This body fixes a laboratory flask clamp to a vertical stand rod of 8 to 16 mm, usually 12 to 12.7 mm, which must enter from the side. Measured along the clamp's axis from the body's front face, an M8 × 1.25 stud reaches 15 mm in and may screw in one turn further; a lock nut with a flat face 13.8 mm across and an 8.6 mm mouth jams on that front face with 580 N, and must not turn if the stud slips. On the same axis, from the far side, an M6 screw with 34 mm of thread under its knob presses the rod with 1,170 N, while a 10 N flask hangs 135 mm from the rod; 50,000 are needed a year, for damp rooms and wiping with ethanol.

The screw's 1,170 N has to return round an open side, so the body is a C. Zinc die casting forms it in one piece, parted in the plane of the C, with a slide along the clamp's axis for the relief in the barrel's face, which the two die halves could not release; it is then drilled, tapped and chromed.

A 90 degree V, 25 mm high, centres any rod. Its middle 6 mm has no draft, so the rod beds there and resists 1,170 × 3 = 3,500 N mm of tipping, against 1,350 from the flask. The side opening is 20 mm.

The C-arm is a flanged rib, 12 mm deep at the crown, for stiffness with less metal than a solid bar. The M6 boss is 10.5 mm long.

The barrel is 14 mm across and threaded 17.2 mm deep, which leaves 2.2 mm beyond the stud, enough for its extra turn. Its face is relieved to 11 mm, so the nut bears on an outer rim, where friction holds it better than its thread can drag it.

The part in build123d (millimetres):

```python
"""Bosshead. X runs along the clamp's axis toward the M6 screw, Z along the stand rod. The front face, the brief's datum, is at X = 39."""

from build123d import *

LEAD_IN = 0.3
STUD_D = 8
STUD_PITCH = 1.25
LOCK_X = 29
LOCK_L = 10
BARREL_X, BARREL_D, BARREL_BLEND, BARREL_DEPTH, BARREL_THREAD = LOCK_X + LOCK_L, 14, 0.8, 21, 17.2  # depths
RELIEF_D, RELIEF = 11, 1  # the lock nut bears on the barrel's rim only, so it stays put and stays tight if the stud slips
VEE_X, VEE_H, VEE_WALL, VEE_LIP, VEE_BACK, VEE_R, VEE_BLEND = 64, 25, 2.1, 10.5, 13.5, 0.9, 3.5
VEE_LAND = 6  # the V is left as cast; the rod beds on this band without draft
VEE = Pos(VEE_X, 0) * Rot(0, 0, -45)  # a 90 degree V: its lip lies along X, its back along Y
ROD_BOSS_X, ROD_BOSS_L, ROD_BOSS_D = 91.5, 10.5, 13
FLANGE_R, FLANGE_T, FLANGE_H, HAUNCH = 11.3, 4, 12, 4
FLANGE_RUN, FLANGE_ARC = 12.3, 140  # the flange leaves the V's back at a tangent
SPINE_X, SPINE_Y, SPINE_R, SPINE_DEPTH, SPINE_WEB, SPINE_BEAD = 81, 5, 19, 8, 4.6, 6.4  # the rib on its back
ROD_THREAD = 6


def turned(outline, axis=Axis.Z):
    """A round body from its (radius, place along the axis) outline."""
    with BuildPart() as part:
        with BuildSketch(Plane.XZ if axis == Axis.Z else Plane.YX):
            Polygon(*outline, align=None)
        revolve(axis=axis)
    return part.part


def drilled(d, mouth, depth, way):
    """A blind hole along X with the drill's point."""
    return turned([(0, mouth), (d / 2, mouth), (d / 2, mouth + way * depth), (0, mouth + way * (depth + 0.3 * d))], Axis.X)


def countersunk(mouth, d, sink_d, depth):
    """A hole that goes in against the Z of mouth, with a 90 degree countersink."""
    return mouth * turned([(0, 0), (sink_d / 2, 0), (d / 2, (d - sink_d) / 2), (d / 2, -depth), (0, -depth)])


def seat():
    """The V and the C-arm's rim as one wall: the V's back runs on into the rim without a step, and comes down to its height through a blend."""
    half = VEE_H / 2
    with BuildPart() as wall:
        with BuildSketch() as plan:
            with BuildLine():
                inner, outer = (JernArc((-t, FLANGE_RUN), (0, 1), FLANGE_R + t, -FLANGE_ARC) for t in (0, VEE_WALL))
                Polyline(inner @ 0, (0, 0), (VEE_LIP, 0), (VEE_LIP, -VEE_WALL), (-VEE_WALL, -VEE_WALL), outer @ 0)
                Line(inner @ 1, outer @ 1)
            make_face()
            fillet([v for v in plan.vertices() if v.Y < 1], VEE_R)
        extrude(amount=VEE_LAND / 2)
        extrude(wall.faces().sort_by(Axis.Z)[-1], half - VEE_LAND / 2, taper=1)
        with BuildSketch(Plane.YZ) as side:
            Polygon((-5, 0), (40, 0), (40, FLANGE_H / 2), (VEE_BACK, FLANGE_H / 2), (VEE_BACK - 0.1, half), (-5, half), align=None)
            fillet(side.vertices().sort_by_distance((VEE_BACK, FLANGE_H / 2))[0], VEE_BLEND)
            fillet(side.vertices().sort_by_distance((VEE_BACK, half))[0], VEE_R)
        extrude(amount=40, both=True, mode=Mode.INTERSECT)
        fillet([e for e in wall.edges().group_by(Axis.Z)[-1] if e.center().Y < 1], 0.5)
        mirror(about=Plane.XY)
    return VEE * wall.part


def bow(centre, half):
    """An arc of the C-arm from the boss round to the barrel; half is the upper half of its (radius, height) section."""
    with BuildPart() as part:
        with BuildSketch(Pos(centre) * Rot(0, 0, -5) * Plane.XZ.location) as cut:
            Polygon(*half, *[(r, -z) for r, z in half[-2:0:-1]], align=None)
            fillet([v for v in cut.vertices() if abs(v.Y) > 1], 0.55)
        revolve(axis=Axis(centre, (0, 0, 1)), revolution_arc=190)
    return part.part


def barrel_relief():
    return turned([(0, BARREL_X), (RELIEF_D / 2, BARREL_X), (RELIEF_D / 4, BARREL_X + RELIEF), (0, BARREL_X + RELIEF)], Axis.X)


def bosshead_form():
    """The bosshead before it is drilled and tapped."""
    rim, back, root, boss_end = FLANGE_R + VEE_WALL / 2, FLANGE_R + FLANGE_T, SPINE_R - SPINE_DEPTH, ROD_BOSS_X + ROD_BOSS_L
    with BuildPart() as room:
        with BuildSketch(VEE):
            with Locations((FLANGE_R, FLANGE_RUN)):
                Circle(rim)
            with Locations((-VEE_WALL / 2, -VEE_WALL / 2)):
                Rectangle(VEE_BACK, FLANGE_RUN, align=Align.MIN)
        extrude(amount=VEE_H, both=True)
    flange = bow((VEE * Pos(FLANGE_R, FLANGE_RUN)).position, [(rim - 0.5, 0), (rim - 0.4, FLANGE_H / 2 - 0.3), (back, FLANGE_H / 2 - 0.7), (back + HAUNCH, 0)])
    spine = bow((SPINE_X, SPINE_Y, 0), [(root, 0), (root + 0.1, SPINE_WEB / 2), (SPINE_R - 2.7, SPINE_WEB / 2),
                                        (SPINE_R - 2.2, SPINE_BEAD / 2), (SPINE_R - 0.1, SPINE_BEAD / 2), (SPINE_R, 0)])
    with BuildPart() as body:
        with BuildSketch(Plane.YZ.offset(BARREL_X)):
            Circle(BARREL_D / 2)
        extrude(amount=VEE_X + BARREL_D / 2 - BARREL_X)
        chamfer(body.faces().sort_by(Axis.X)[0].edges(), 0.5)
        add([barrel_relief(), room.part], mode=Mode.SUBTRACT)
        add(seat())
        fillet(body.edges(Select.NEW), BARREL_BLEND)
        add([flange - room.part, spine - room.part])
        with BuildPart() as rod_boss:
            add(turned([(0, ROD_BOSS_X - 0.6), (ROD_BOSS_D / 2, ROD_BOSS_X + 0.3), (ROD_BOSS_D / 2, boss_end), (0, boss_end)], Axis.X))
            fillet(rod_boss.edges().filter_by(GeomType.CIRCLE), 0.7)
    return body.part


with BuildPart() as body:
    add(bosshead_form())
    add(drilled(STUD_D - STUD_PITCH, BARREL_X, BARREL_DEPTH, 1), mode=Mode.SUBTRACT)
    with Locations(Plane.ZY.offset(-BARREL_X)):
        Hole(STUD_D / 2, BARREL_THREAD)
    add(countersunk(Plane.YZ.offset(ROD_BOSS_X + ROD_BOSS_L), ROD_THREAD, ROD_THREAD + 2 * LEAD_IN, ROD_BOSS_L + 1), mode=Mode.SUBTRACT)

result = body.part
```
